A patrol robot's batteries and brake pump stand on the floor of its welded aluminium hull. This part gives them something to be screwed to.

- Floor: 3 mm sheet, flat for 560 mm each way from the hull's middle. It keeps water out, so no screw may pierce it.
- Two battery modules, each about 25 kg with what it carries. Their fixing holes lie 106 mm to each side of the centre line, at 83 and 333 mm before and behind the middle. The stack under each screw head is 6 mm thick.
- Brake pump, 2.6 kg: holes 106 mm to each side, 490 mm behind the middle, with a base 4 mm thick.
- All holes take M6 screws.
- Jolts reach 2.5 g, about 150 N a screw.
- The base plates end 114 mm from the centre line.
- 80 a year, two in each robot.

Ten fixings in two straight rows, over a floor that may not be drilled, call for a threaded bar along each row. I saw it from 16 × 12 mm flat bar in 6061, which welds to the hull, and tap five M6 holes right through.

The height follows from the screws. An M6 × 16 through the 6 mm stack leaves 10 mm of thread in the bar, and its tip stays 2 mm above the floor. The pump's 4 mm base takes an M6 × 14 to the same depth. At 150 N a screw, thread strength is no issue.

The 16 mm width leaves 5 mm of metal on each side of the thread and ends flush with the base plates. At 1,000 mm, one bar reaches the pump's hole with 10 mm to spare and stays on the flat floor. A single bar also keeps all five holes in line, which separate welded blocks would not. Both sides take the same piece.

The model, in build123d:

```python
"""Floor rail. Its origin is the bar's own middle, 106 mm beside the hull's centre line and 6 mm above the floor; +y points to the rear, z up."""

import math
from collections import namedtuple
from build123d import *

UP, DOWN = (0, 0, 1), (0, 0, -1)
PITCH = {3: 0.5, 4: 0.7, 5: 0.8, 6: 1, 8: 1.25, 10: 1.5, 12: 1.75, 16: 2}
Bore = namedtuple("Bore", "at way d depth kind pitch")  # kind: drill, flat, ream, tap (through) or blind tap
Round = namedtuple("Round", "r z radius")  # a filleted inside corner of a turned profile


def tan(degrees):
    return math.tan(math.radians(degrees))


def grid(xs, ys):
    return [(x, y) for x in xs for y in ys]


def both(value):
    return value, -value


def frame(origin, z=UP, x=None):
    return Plane(origin, x_dir=x, z_dir=z).location


def outline(corners):
    """A face through corners (x, y) or (x, y, radius)."""
    face = Face(Wire.make_polygon([c[:2] for c in corners]))
    for x, y, radius in (c for c in corners if len(c) == 3):
        face = face.fillet_2d(radius, [face.vertices().sort_by_distance((x, y, 0))[0]])
    return face if face.normal_at().Z > 0 else -face


def chamfered(profile):
    """The corners of a turned profile; (r, z, size) is a chamfered one."""
    corners = []
    for k, corner in enumerate(profile):
        if len(corner) == 2 or isinstance(corner, Round):
            corners.append(corner)
            continue
        r, z, size = corner
        for other in (profile[k - 1], profile[(k + 1) % len(profile)]):
            share = size / math.dist((r, z), other[:2])
            corners.append((r + (other[0] - r) * share, z + (other[1] - z) * share))
    return corners


def half_section(profile):
    return Plane.XZ * outline(chamfered(profile))


def bores(spots, z, d, depth, kind="drill", way=DOWN, pitch=None):
    return [Bore(Vector(x, y, z), Vector(way), d, depth, kind, pitch or PITCH.get(d)) for x, y in spots]


def drill(holes):
    """Cuts holes in the part being built. A blind thread has two pitches of core hole and the drill's point under it."""
    cutters = []
    for hole in holes:
        r, above = hole.d / 2, 1.5
        profile = [(0, -above), (r, -above), (r, hole.depth), (0, hole.depth)]
        if hole.kind == "blind tap":
            core, floor = r - hole.pitch / 2, hole.depth + 2 * hole.pitch
            profile[3:] = [(core, hole.depth), (core, floor), (0, floor + core / tan(59))]
        cutters.append(frame(hole.at, hole.way) * Solid.revolve(half_section(profile), 360, Axis.Z))
    add(cutters, mode=Mode.SUBTRACT)


RAIL_W = 16
RAIL_H = 12
RAIL_L = 1000
MODULE_Y, MODULE_SCREW_Y, BRAKE_UNIT_Y = 208, 125, 490
RAIL_SCREW_YS = [y + dy for y in both(MODULE_Y) for dy in both(MODULE_SCREW_Y)]
RAIL_HOLES = bores(grid((0,), (*RAIL_SCREW_YS, BRAKE_UNIT_Y)), RAIL_H / 2, 6, RAIL_H, "tap")

with BuildPart() as rail:
    Box(RAIL_W, RAIL_L, RAIL_H)
    drill(RAIL_HOLES)

result = rail.part
```
